Three power modules of a car's inverter give off 300 W each. This part carries them and passes their heat to coolant.

- Datum: its middle, x across and y along, in mm. Room: 156 x 230.
- Modules: bases 122 x 62, centred at y = -64, 0 and 64; M5 screws at 110 x 50 on each, reaching 7 deep.
- Cable mounts: M4 screws at (±55, ±105.5).
- The housing below has a trough, 84 x 200 and 16 deep. A wall 4 thick divides it along x = 0, from y = -100 to 84; its top lies 0.8 below the plate's seat.
- Coolant enters and leaves at y = -100, either side of that wall: water-glycol, 65 °C, 10 l/min, 2 bar.
- An O-ring groove, 3 wide, surrounds the trough on a line of 90 x 206.
- M5 threads in the housing: (±67, ±32) and (±67, ±96).
- 150,000 a year.

Straight fins along the flow can be extruded in one piece with the plate, so no joint hinders the heat. 6063 extrudes well and conducts well.

Fourteen fins, seven on each side of the dividing wall, reach 15 mm into the trough and clear its floor by 1 mm. They taper from 2.4 to 1.6 mm and stand at a pitch of 5 mm. Coolant passes them at about 0.4 m/s: 166,700 mm³/s through some 420 mm². I clear the fins at both ends, so that coolant can spread at the ports and turn round the wall's end.

The plate is 146 x 222 mm, and 8 mm thick for the module threads. These lie at x = ±55, outside the seal, so they can run right through. Pressure bends the plate with 0.2 x 45 x 44.5 = 400 N mm per mm of length, or 6 x 400/8² = 38 MPa.

Both faces are milled, one for the modules and one for the O-ring.

The part in CadQuery (millimetres):

```python
"""Cold plate."""

import cadquery as cq

CLEARANCE_HOLE = {3: 3.4, 4: 4.5, 5: 5.5, 6: 6.6, 8: 9, 10: 11, 12: 13.5}
FACE_STOCK = 0.5
MODULE_PITCH = 64
MODULE_HOLES = (110, 50)
COLD_PLATE = (146, 222, 8)
TROUGH = (84, 200)
COLD_FIN, COLD_FIN_PITCH, COLD_FINS, COLD_FIN_ENDS = (2, 15), 5, 7, (-76, 82)
COLD_PLATE_SCREWS, PILLARS = (134, 64), (134, 192)
PLATE_TIES = (110, 211)

MODULE_ROWS = [(0, k * MODULE_PITCH) for k in (-1, 0, 1)]
MODULE_TAPS = [
    (x + i * MODULE_HOLES[0] / 2, y + j * MODULE_HOLES[1] / 2)
    for x, y in MODULE_ROWS
    for i in (-1, 1)
    for j in (-1, 1)
]
COLD_FIN_PLACES = [side * (6.5 + COLD_FIN_PITCH * k) for side in (-1, 1) for k in range(COLD_FINS)[::side]]


def cold_plate_profile():
    """The finned section above the plate as corners (x, z): fins taper to their tips."""
    land, (thickness, height) = TROUGH[0] / 2 - 2, COLD_FIN
    fins = [
        (x + across * thickness, z)
        for x in COLD_FIN_PLACES[::-1]
        for across, z in ((0.6, FACE_STOCK), (0.4, height), (-0.4, height), (-0.6, FACE_STOCK))
    ]
    return [(land, 0), (land, FACE_STOCK), *fins, (-land, FACE_STOCK), (-land, 0)]


def make_cold_plate():
    """Tapped for three modules, which sit on thermal paste; the fins stand in the housing's trough.

    Drawn upside down: the O-ring's face is z = 0, and the fins point to +z.
    """
    first, last = COLD_FIN_ENDS
    fins = cq.Workplane("XZ", origin=(0, last, 0)).polyline(cold_plate_profile()).close().extrude(last - first)
    top = cq.Workplane("XY")
    return (
        cq.Workplane("XY")
        .box(*COLD_PLATE, centered=(True, True, False))
        .translate((0, 0, -COLD_PLATE[2]))
        .union(fins)
        .copyWorkplane(top).pushPoints(MODULE_TAPS).hole(5)
        .copyWorkplane(top).rarray(*PLATE_TIES, 2, 2).hole(4)
        .copyWorkplane(top).rarray(*COLD_PLATE_SCREWS, 2, 2).hole(CLEARANCE_HOLE[5])
        .copyWorkplane(top).rarray(*PILLARS, 2, 2).hole(CLEARANCE_HOLE[5])
    )


result = make_cold_plate()
```
